A sprung drive unit hangs from this part, under the frame of a factory carrier. The datum is the unit's vertical centre line.

- Above: two flat steel pads, 410 × 40 mm, centred 70 mm ahead of and behind the datum, with M8 threads 185 mm to either side.
- Between the pads a 50 mm wide beam crosses, its underside 8 mm higher than the pads' faces.
- Below: two guide posts, 112 mm left and right. Each has a 20 mm spigot, 7 mm long, and a 56 mm flange with four M6 threads on a 44 mm circle. The posts must be parallel and hold their distance: they reach 159 mm below this part and have only 0.08 mm of play in their bushes.
- An M10 jacking bolt passes 106 mm ahead; its nut presses down on this part.
- Cables up to 12 mm thick loop over the centre and rise 15 mm with the unit.
- Each post brings up to 1.5 kN upward and, when the wheels skid, 133 N·m.
- 60 a year, two per vehicle.

Everything meets at one level, so a flat plate does the job: S235, 8 mm thick, 400 × 176 mm, laser cut. A tongue in front reaches the jacking bolt's 12 mm hole.

The post seats need more accuracy than a laser gives. Both 20 mm holes are bored in one set-up, which fixes the posts' distance. It doesn't make them parallel: if their flanges lay on the plate's raw underside, a bow of only 0.2 mm over its length would move the posts' lower ends 0.35 mm together or apart, more than the bushes allow. So a seat 60 mm across is skimmed 0.3 mm deep into the underside round each hole, in the same set-up; the 7.7 mm left there still holds the whole 7 mm spigot. For this the plate is clamped flat on its upper face, as it will lie on the pads: seats skimmed on a bowed plate would tilt again when it is bolted up. Four 6.6 mm holes surround each. An M6 cap head is 6 mm high, so it clears the beam above by 2 mm.

A 150 × 110 mm window in the middle lets the cables bow upward. It leaves 125 mm of plate beside it, or 105 mm at the post's hole. Over the 100 mm between the pads, 1.5 kN gives 37 N·m and, at the seat's 7.7 mm, 36 MPa; half the post's moment adds 64 MPa.

Four 9 mm holes take the M8 bolts from below.

CAD program (FreeCAD, mm):

```python
"""Top plate."""

import math
import FreeCAD as App
import Part
from FreeCAD import Vector

SIDES = (-1, 1)
CLEAR = {3: 3.4, 4: 4.5, 5: 5.5, 6: 6.6, 8: 9, 10: 11, 12: 13}  # clearance holes
GUIDE_POST_X = 112
GUIDE_POST_D = 20
POST_PCD = 44
POST_SEAT = (60, 0.3)  # across and deep, for the post's 56 mm flange
JACK_Y = -106
JACK_HOLE = 12
TOP_PLATE = (400, 176, 8)
UNIT_BOLTS = (370, 140)


def grid(a, b):
    """The corners of a hole pattern a by b."""
    return [(s * a / 2, t * b / 2) for s in SIDES for t in SIDES]


def ring_of(pcd, count, first=0):
    """Points on a pitch circle."""
    return [(pcd / 2 * math.cos(a), pcd / 2 * math.sin(a)) for a in (math.radians(first + 360 * k / count) for k in range(count))]


def about(centre, points):
    return [(centre[0] + u, centre[1] + v) for u, v in points]


def holes(body, d, points, depth):
    """Bore holes upwards from the underside."""
    return body.cut([Part.makeCylinder(d / 2, depth, Vector(x, y, 0)) for x, y in points])


def round_uprights(body, r):
    """Round the vertical edges."""
    return body.makeFillet(r, [e for e in body.Edges if e.BoundBox.ZLength > 1])


def plate(corners, t, r):
    """A flat outline, t thick, its corners rounded."""
    points = [Vector(x, y, 0) for x, y in corners]
    outline = Part.makePolygon(points + points[:1])
    return round_uprights(Part.Face(outline).extrude(Vector(0, 0, t)), r)


POSTS_AT, POST_SCREWS = [(s * GUIDE_POST_X, 0) for s in SIDES[::-1]], ring_of(POST_PCD, 4, 45)  # both posts' holes are bored and their seats skimmed in one set-up, with the plate clamped flat

x, y, t = TOP_PLATE[0] / 2, TOP_PLATE[1] / 2, TOP_PLATE[2]
half = [(30, JACK_Y - 20), (110, -y), (x, -y), (x, y)]
top = plate(half + [(-u, v) for u, v in half[::-1]], t, r=12)
top = holes(top, CLEAR[8], grid(*UNIT_BOLTS), t)
top = holes(top, GUIDE_POST_D, POSTS_AT, t)
top = holes(top, POST_SEAT[0], POSTS_AT, POST_SEAT[1])
top = holes(top, CLEAR[6], [p for at in POSTS_AT for p in about(at, POST_SCREWS)], t)
top = holes(top, JACK_HOLE, [(0, JACK_Y)], t)
top = top.cut(round_uprights(Part.makeBox(150, 110, t, Vector(-75, -55, 0)), 25))

result = top
Part.show(result)
```
